- Supports one corner of the deck board in a trolley's frame.
- Datum: the point where the inner faces of the two rails would meet, at the level of the board's underside. Both axes run inwards along the rails.
- Rails: steel box tubes at right angles, with walls of 1.9 mm.
- Corner post: 34.925 mm diameter, with its axis 7.94 mm outside each rail face. Its weld beads need space.
- Board: 12 mm plywood, lying flat on this part. The next support along the end rail starts about 157 mm from the datum.
- Load: a stillage foot of 1.84 kN centred at (55, 55) mm, shared with the other supports.
- Yearly need: 6,000.

Without support here, the board's corner would hang free between widely spaced points, close to where the stillage foot presses. A flat triangle across the corner fills that gap and can be welded to both rails.

It is laser-cut from 3.42 mm S355 sheet, with 55 mm legs. The two sharp tips are cut off to 6 mm wide, which leaves metal to weld to.

The inner corner is cut away to 22 mm radius about the post's axis. That leaves 4.5 mm clear round the post for its weld beads, and about 42 mm of straight edge along each rail. Even if the gusset took the whole 1.84 kN, its two edges would carry only 1,840 / 84 = 22 N per mm of length, on average. Bending loads the plate harder, as the foot's centre lies beyond its free edge. Taken as a beam of 78 mm span between the outer ends of the welds, with the whole force spread along it, the plate sees 1,840 × 78 / 8 = 17,900 N·mm. Its section at the middle is 32 mm wide and 3.42 mm thick, or 62 mm³, so the stress is about 290 MPa, under the 355 MPa at which S355 yields. The other supports take part of the force, which lowers it. The shape is symmetrical, so one part turned round serves all four corners.

CAD program (CadQuery, mm):

```python
"""Deck gusset. Carries a corner of the deck. Origin: where the rails' inner faces would meet, level with the gusset's underside, 3.42 mm below the board's."""

import cadquery as cq

LENGTH, WIDTH = 1200, 600
RAIL_W = 25.4
SOCKET_D = 34.925
LUG_T = 3.42
GUSSET_L, GUSSET_TIP, GUSSET_RELIEF_R = 55, 6, 22
INNER_X, INNER_Y = LENGTH / 2 - RAIL_W, WIDTH / 2 - RAIL_W
SOCKET_X, SOCKET_Y = (LENGTH - SOCKET_D) / 2, (WIDTH - SOCKET_D) / 2

gusset = (
    cq.Workplane("XY")
    .polyline([(0, 0), (GUSSET_L, 0), (GUSSET_L, GUSSET_TIP), (GUSSET_TIP, GUSSET_L), (0, GUSSET_L)])
    .close()
    .extrude(LUG_T)
)
relief = (
    cq.Workplane("XY")
    .center(INNER_X - SOCKET_X, INNER_Y - SOCKET_Y)
    .circle(GUSSET_RELIEF_R)
    .extrude(LUG_T)
)

result = gusset.cut(relief)
```
